A robot's forearm carries its wrist, two wrist motors and a 13 kg load in a dusty hall; we build 450 a year. From the wrist axis, x forward, y left, z up, an 88 wide wrist turns on a gear at the left (case Ø90 seated at y = 52.5, twelve M3 on Ø83, seal 70 × 76 × 4) and a trunnion at the right (pilot Ø66, flange Ø86 seated at y = −55, four M4 on Ø77). A 60 mm square motor, 95 long, lies across at x = −135 with its plate seated at y = 56, a 40 mm one, 98 long, at x = −192.6, z = −30.5 with its plate at y = −56, both belted under side covers; the rear link joins at x = −270 with six M6 on Ø66, two 6 mm dowels and under 470 N m of bending, cables enter there, and a valve set above and a socket below need openings. A 10 mm pin in each cheek at x = −69, z = −2 stops the wrist 121° either way from straight ahead, and a 6 mm pin put through the right cheek at x = −39, z = −29 sets its zero.

Both motors are longer than the wrist is wide, so they lie across a box behind the fork, one behind the other. The box is sand cast in A356 and hardened to T6, because cores give the room, the motor windows and the openings above and below in one pour.

The sides are 14.5 mm thick. That leaves 7 mm under the sunk motor plates, enough for their M4 threads. Top and bottom are about 8 mm. The rear wall is 10 mm under the screw heads.

The fork's faces stand 91 apart, 1.5 mm clear of the wrist on each side, with cheeks 18 mm thick. Gear and trunnion must share one axis, so the right pilot is finished through the left cheek: the seal's Ø73 shoulder lets the Ø66 cut pass in the same set-up as the gear seat. An 80 mm hole between box and fork is closed by a plug. The 6 mm zeroing hole also runs right through its cheek, and left open it would let dust in under the right belt cover. A headed rubber plug therefore shuts it whenever the pin is out, pressed in from the cover side before the cover goes on. Its shank is 6.5 mm thick, to grip, and 10 mm long, so it ends 8 mm short of the fork and can't touch the wrist; its 8 mm head passes the belt by 3 mm.

The part in CadQuery (millimetres):

```python
"""Forearm."""

import math
import cadquery as cq

DRAFT = 1
STOCK = 2.5  # machining allowance on castings
LEAD_IN = 0.5
FORK_STOCK = 2  # on the inner faces of the fork, which are skimmed where the wrist turns
ROUGH = 0.4  # left in a seat that is finished in line with the one across from it
PLAY = 0.015
PRESS = 0.01
PITCH = {3: 0.5, 4: 0.7, 5: 0.8}
TAP_DRILL = {3: 2.5, 4: 3.3, 5: 4.2}
CLEAR = {6: 6.6}


def ring(pcd, count, start=0):
    return [(pcd / 2 * math.cos(a), pcd / 2 * math.sin(a)) for a in (math.radians(start + 360 * k / count) for k in range(count))]


def grid(us, vs):
    return [(u, v) for u in us for v in vs]


def oblong(u0, u1, v0, v1, r=0):
    return [(u0 + r, v0 + r, r), (u1 - r, v0 + r, r), (u1 - r, v1 - r, r), (u0 + r, v1 - r, r)]


REDUCER_D, REDUCER_PCD, REDUCER_SCREWS, REDUCER_OUT_LONG = 90, 83, 12, 16
SEAL_D, SEAL_WIDE, SEAL_SHOULDER = 76, 4, 73
SEAL_SINK = 0.5
BELT_PITCH = 5  # HTD 5M
BELTS = {"J5": (20, 32, 400), "J6": (18, 18, 480)}  # teeth of the driver and the driven pulley, length


def centres(joint):
    """The distance between the shafts at which the joint's belt is taut."""
    driver, driven, length = BELTS[joint]
    a, b = (teeth * BELT_PITCH / (2 * math.pi) for teeth in (driver, driven))
    free = length - math.pi * (a + b)
    return round((free + math.sqrt(free**2 - 8 * (b - a) ** 2)) / 4, 1)


J6_BELT_ANGLE = 189
J5_MOTOR_AT = (-centres("J5"), 0)
J6_MOTOR_AT = ring(2 * centres("J6"), 1, J6_BELT_ANGLE)[0]
OUTPUT_FACE = 36.5  # along the joint's axis
MOTOR_FACE = {"J5": 56, "J6": -56}
J5_PLATE_SLOTS = grid((-16, 16), (-39, 39))
J6_PLATE_SLOTS = grid((-12, 12), (30,))
TRUNNION_FLANGE, TRUNNION_PILOT, TRUNNION_PCD, TRUNNION_SEAT = 86, 66, 77, 55
WRIST_STOP_AT = (-69, -2)
WRIST_STOP_PIN_D = 10
ZERO_AT = (-39, -29)
FOREARM_REAR = -270
COVER_REAR = -252
FORK_ROOT = -88
FORE_HALF = 69
FORE_HIGH = 63
TIP_R = 54
FORK_GAP = 45.5
FORK_RELIEF = 1.5
FORE_SEAT = 63.5
FORE_SIDE = [(0, 0, TIP_R), (-110, 2, 60), (-262, 60, 2), (-262, -60, 2), (-110, -2, 60)]
FORE_COVER_SCREWS = [(49, 0), *grid((-90,), (-54, 54)), *grid((-245,), (-52, 52))]
FORE_BOLTS, FORE_DOWELS = ring(66, 6), [(52, 20), (-52, 0)]
FORE_MOUTH = oblong(-251, -112, -36, 36, 8)
FORE_PLATE_SCREWS = grid((-258, -104), (-40, 40))
OPTION_SCREWS = grid((-208, -107), (-33, 33))
PLUG_BORE = 80
CLAMP_LEVEL, CLAMP_SCREW = -9, (-235, 16.5)
WAYS = {"-X": (-1, 0, 0), "+Y": (0, 1, 0), "-Y": (0, -1, 0), "+Z": (0, 0, 1), "-Z": (0, 0, -1)}
PLANES = {"X": ("YZ", 1), "Y": ("XZ", -1), "Z": ("XY", 1)}  # and the sense of the plane's normal
SIDES = (("+Y", 1), ("-Y", -1))
SLOPE = math.tan(math.radians(DRAFT))


def spot(axis, level, at=(0, 0)):
    """The point (u, v) at that level along the axis."""
    u, v = at
    return {"X": (level, u, v), "Y": (u, level, v), "Z": (u, v, level)}[axis]


def shifted(points, by):
    return [(by[0] + u, by[1] + v, *r) for u, v, *r in points]


def tangents(outline):
    """The outward direction, as an angle, of the straight that leaves each circle."""
    return [math.atan2(b[1] - a[1], b[0] - a[0]) - math.acos((a[2] - b[2]) / math.dist(a[:2], b[:2])) for a, b in zip(outline, outline[1:] + outline[:1])]


def corners(outline):
    """Start, middle and end of the arc on each circle."""
    out, angles = [], tangents(outline)
    for (u, v, r), a, b in zip(outline, angles[-1:] + angles, angles):
        sweep = (b - a) % math.tau
        out.append([(u + r * math.cos(a + sweep * f), v + r * math.sin(a + sweep * f)) for f in (0, 0.5, 1)])
    return out


def drawn(workplane, outline):
    """The straights and arcs around the circles of the outline."""
    arcs = corners(outline)
    workplane = workplane.moveTo(*arcs[0][0])
    for k, (start, middle, end) in enumerate(arcs):
        if k:
            workplane = workplane.lineTo(*start)
        if outline[k][2]:
            workplane = workplane.threePointArc(middle, end)
    return workplane.close()


def prism(outline, axis, start, end):
    """The outline extruded along the axis from start to end."""
    plane, sense = PLANES[axis]
    return drawn(cq.Workplane(plane, origin=spot(axis, start)), outline).extrude(sense * (end - start))


def rod(d, axis, start, end, at=(0, 0)):
    plane, sense = PLANES[axis]
    return cq.Workplane(plane, origin=spot(axis, start)).moveTo(*at).circle(d / 2).extrude(sense * (end - start))


def across(outline, half):
    """A body parted at y = 0 and drafted both ways, which has the outline at its two sides."""
    parting = [(u, v, r + half * SLOPE) for u, v, r in outline]
    slant = half / math.cos(math.radians(DRAFT))  # a drafted extrusion is measured along its slope
    return drawn(cq.Workplane("XZ"), parting).extrude(slant, taper=DRAFT).mirror("XZ", union=True)


def turned(profile, way, level, points=((0, 0),)):
    """A turned tool of (radius, z) at each of the points on the face that looks along way."""
    tool = cq.Workplane("XZ").polyline(profile).close().revolve(360, (0, 0), (0, 1)).val()
    places = [cq.Plane(origin=spot(way[1], level, p), normal=WAYS[way]).location for p in points]
    return cq.Workplane("XY").newObject([tool.moved(place) for place in places])


def bore(way, level, d, depth):
    """A seat with a lead-in at its mouth."""
    r = d / 2
    return turned([(0, -depth), (r, -depth), (r, -LEAD_IN), (r + LEAD_IN, 0), (0, 0)], way, level)


def holes(way, level, points, d, depth, core=None, further=0):
    """Drilled holes; core is the drill that goes further than the finished diameter."""
    core, deep = (core or d) / 2, depth + further
    step = [(core, -depth), (d / 2, -depth)] if further else []
    tip = core * math.tan(math.radians(20))
    return turned([(0, -deep - tip), (core, -deep), *step, (d / 2, 0.5), (0, 0.5)], way, level, points)


def taps(way, level, points, d, depth):
    return holes(way, level, points, d, depth, TAP_DRILL[d], 3 * PITCH[d])


def reamed(way, level, points, d, depth):
    return holes(way, level, points, d, depth, round(d) - 0.2, 2)


def fore_section(x0, x1):
    """A length of the forearm's full section, crowned for draft."""
    u, v, r = FORE_HALF - 8, FORE_HIGH - 9, 8
    crown = v + u * SLOPE
    tube = prism([(-u, -v, r), (0, -crown, r), (u, -v, r), (u, v, r), (0, crown, r), (-u, v, r)], "X", x0 - 3, x1 + 3)
    return tube.intersect(across(oblong(x0, x1, -90, 90, 1), FORE_HALF + 1))


def cast_forearm():
    body = (
        across(FORE_SIDE, FORE_SEAT + 2)
        .union(fore_section(FOREARM_REAR - 2, COVER_REAR - 2))
        # seats of the top plate and the option cover
        .union(across(oblong(-265, -97, 50, FORE_HIGH + 2.5, 1), 47))
        .union(across(oblong(-216, -99, -FORE_HIGH - 2.5, -50, 1), 41))
    )
    gap = cq.Workplane("XY").box(90 - FORK_ROOT, 2 * (FORK_GAP + FORK_RELIEF), 190).translate(((90 + FORK_ROOT) / 2, 0, 0))
    for _, side in SIDES:
        gap = gap.cut(rod(2 * TIP_R - 1, "Y", side * (FORK_GAP - FORK_STOCK), side * (FORK_GAP + 5)))
    core = (
        prism(oblong(-49, 49, -55, 55, 6), "X", FOREARM_REAR + 12, FORK_ROOT - 7)
        .faces("|X").edges().fillet(4)
        .cut(prism(oblong(-242, -228, -23.2, -12, 3), "Y", -55, 55))
        .cut(rod(13, "Z", -14, CLAMP_LEVEL + 2, CLAMP_SCREW))
    )
    return (
        body.cut(gap)
        .cut(rod(TRUNNION_PILOT - 2 * STOCK, "Y", -FORE_SEAT - 2, FORE_SEAT + 2))
        .cut(core)
        .cut(rod(46, "X", -240, FOREARM_REAR - 35))
        .cut(prism(FORE_MOUTH, "Z", 40, FORE_HIGH + 35))
        .cut(prism(oblong(-200, -115, -26, 26, 6), "Z", -40, -FORE_HIGH - 35))
        .cut(prism(shifted(oblong(-33, 33, -31.5, 31.5, 6), J5_MOTOR_AT), "Y", 40, FORE_SEAT + 2))
        .cut(prism(shifted(oblong(-23, 23, -21.5, 21.5, 4), J6_MOTOR_AT), "Y", -40, -FORE_SEAT - 2))
        .cut(rod(PLUG_BORE, "X", -110, FORK_ROOT))
    )


piece = cast_forearm()

# faces and pockets
for _, side in SIDES:
    piece = piece.cut(prism(oblong(COVER_REAR - 0.5, 70, -80, 80, 11), "Y", side * FORE_SEAT, side * (FORE_SEAT + 3)))
piece = (
    piece
    # motor plate seats
    .cut(prism(shifted(oblong(-36, 36, -46, 46, 6), J5_MOTOR_AT), "Y", MOTOR_FACE["J5"], FORE_SEAT + 1))
    .cut(prism(shifted(oblong(-30, 30, -23, 38, 6), J6_MOTOR_AT), "Y", MOTOR_FACE["J6"], -FORE_SEAT - 1))
    # top plate seat, option cover seat, rear
    .cut(prism(oblong(-268, -94, -50, 50), "Z", FORE_HIGH + 0.5, FORE_HIGH + 6.5))
    .cut(prism(oblong(-219, -96, -44, 44), "Z", -FORE_HIGH - 0.5, -FORE_HIGH - 6.5))
    .cut(prism(oblong(-72, 72, -66, 66), "X", FOREARM_REAR, FOREARM_REAR - 6.5))
    # screw seats
    .cut(rod(77, "X", FOREARM_REAR + 10, FOREARM_REAR + 14))
)
# both inner faces of the fork, skimmed in the set-up that cuts the reducer's seat
for _, side in SIDES:
    piece = piece.cut(rod(2 * (TIP_R - 1.5) + 4, "Y", side * (FORK_GAP - 4), side * FORK_GAP))

# bores
case = OUTPUT_FACE + REDUCER_OUT_LONG
# from the output face to the shoulder that the seal is pressed against
seal_back = REDUCER_OUT_LONG - SEAL_SINK - SEAL_WIDE
shoulder = OUTPUT_FACE + seal_back
piece = (
    piece
    .cut(bore("+Y", FORE_SEAT, REDUCER_D, FORE_SEAT - case))
    .cut(bore("+Y", case, SEAL_D, case - shoulder))
    .cut(rod(SEAL_SHOULDER, "Y", shoulder, case - 8 - FORK_STOCK))
    # trunnion seat, and its pilot roughed and then finished in line
    .cut(rod(TRUNNION_FLANGE + 1, "Y", -FORE_SEAT, -TRUNNION_SEAT))
    .cut(bore("-Y", -TRUNNION_SEAT, TRUNNION_PILOT - ROUGH, 11 + FORK_STOCK))
    .cut(rod(TRUNNION_PILOT, "Y", FORK_STOCK - FORK_GAP, FORK_STOCK - FORK_GAP - 12.5))
    # clamp seat
    .cut(rod(16, "Z", CLAMP_LEVEL, CLAMP_LEVEL + STOCK + 1, CLAMP_SCREW))
)

# holes
for way, side in SIDES:
    piece = (
        piece
        .cut(taps(way, side * FORE_SEAT, FORE_COVER_SCREWS, 3, 9))
        .cut(reamed(way, side * FORE_SEAT, [WRIST_STOP_AT], WRIST_STOP_PIN_D - 2 * PRESS, 18))
    )
piece = (
    piece
    .cut(reamed("-Y", -FORE_SEAT, [ZERO_AT], 6, 21))  # right through the cheek; a rubber plug shuts it while the pin is out
    # reducer screws
    .cut(taps("+Y", case, ring(REDUCER_PCD, REDUCER_SCREWS, 180 / REDUCER_SCREWS), 3, 8))
    # motor plate screws
    .cut(taps("+Y", MOTOR_FACE["J5"], shifted(J5_PLATE_SLOTS, J5_MOTOR_AT), 4, 9))
    .cut(taps("-Y", MOTOR_FACE["J6"], shifted(J6_PLATE_SLOTS, J6_MOTOR_AT), 4, 9))
    # trunnion screws
    .cut(taps("-Y", -TRUNNION_SEAT, ring(TRUNNION_PCD, 4, 45), 4, 13))
    # top plate screws, clamp screw, option cover screws
    .cut(taps("+Z", FORE_HIGH + 0.5, FORE_PLATE_SCREWS, 4, 11))
    .cut(taps("+Z", CLAMP_LEVEL, [CLAMP_SCREW], 5, 10))
    .cut(taps("-Z", -FORE_HIGH - 0.5, OPTION_SCREWS, 4, 10))
    # forearm screws and dowels
    .cut(holes("-X", FOREARM_REAR, FORE_BOLTS, CLEAR[6], 11))
    .cut(reamed("-X", FOREARM_REAR, FORE_DOWELS, 6 + 2 * PLAY, 9))
)

result = piece
```
